A pair of these springs shuts the two flaps of an air duct valve, each spring pushing on both flaps at once. It rides on a 3 mm pin, in a gap 13 mm long between hinge knuckles. When shut, the flaps lie flat to the left and right of the pin, with their near faces 2.8 mm from its axis; each then opens by up to 90° away from that side. One spring must give 2.0 to 3.2 N mm with the flaps shut, even when 10% weak, and no more than 7 N mm with both fully open. It works untended in moist air from -20 to 60 °C. Production takes 40,000 a year.

The moment may little more than double while the flaps add 180° of winding, so the spring has to be soft and wound well up when fitted. I take 0.4 mm stainless spring steel, which needs no plating, in 18 coils of 4 mm mean diameter. Ed⁴/64DN gives 1.04 N mm per radian with the legs counted. A preload of 140° makes 2.5 N mm, or 2.3 if 10% weak. At 320° it is 5.8 N mm and about 1,000 MPa, roughly half the wire's strength.

The left-hand coil winds tighter as the flaps open. Its bore shrinks from 3.6 to 3.5 mm, still free on the pin. The 0.43 mm pitch leaves room for the added half turn, and the coil is 8.1 mm long in its 13 mm gap.

The 11 mm legs stay straight for the CNC coiler. They lean back about 3°, so that their tips lie on the flaps.

The part in FreeCAD (millimetres):

```python
"""Torsion spring. Left-hand coil as fitted: the lower leg points left, the upper one right."""

from math import atan2, degrees
import FreeCAD as App
import Part
from FreeCAD import Vector

FACE_Y = 2.8  # from the pin's axis back to the near faces of the shut flaps
WIRE_D, COIL_D, COILS, COIL_PITCH, LEG = 0.4, 4, 18, 0.43, 11
TIP_Y = FACE_Y - WIRE_D / 2
SPLAY = degrees(atan2(TIP_Y - COIL_D / 2, LEG))  # the legs lean back until their tips lie on the flaps
WRAP = 360 * COILS - 2 * SPLAY
COIL_H = COIL_PITCH * WRAP / 360

coil = Part.makeHelix(COIL_PITCH, COIL_H, COIL_D / 2, 0, True)
coil.rotate(Vector(0, 0, 0), Vector(0, 0, 1), 90 - SPLAY)

start = coil.Vertexes[0].Point
leg_dir = Vector(-LEG, TIP_Y - COIL_D / 2, 0).normalize()
profile = Part.Wire([Part.Circle(start, leg_dir, WIRE_D / 2).toShape()])

part = coil.makePipeShell([profile], True, True)
lower_leg = Part.Face(profile).extrude(leg_dir * LEG)
upper_leg = lower_leg.rotated(Vector(0, 0, COIL_H / 2), Vector(0, 1, 0), 180)
for leg in (lower_leg, upper_leg):
    part = part.fuse(leg)

result = part.removeSplitter()
Part.show(result)
```
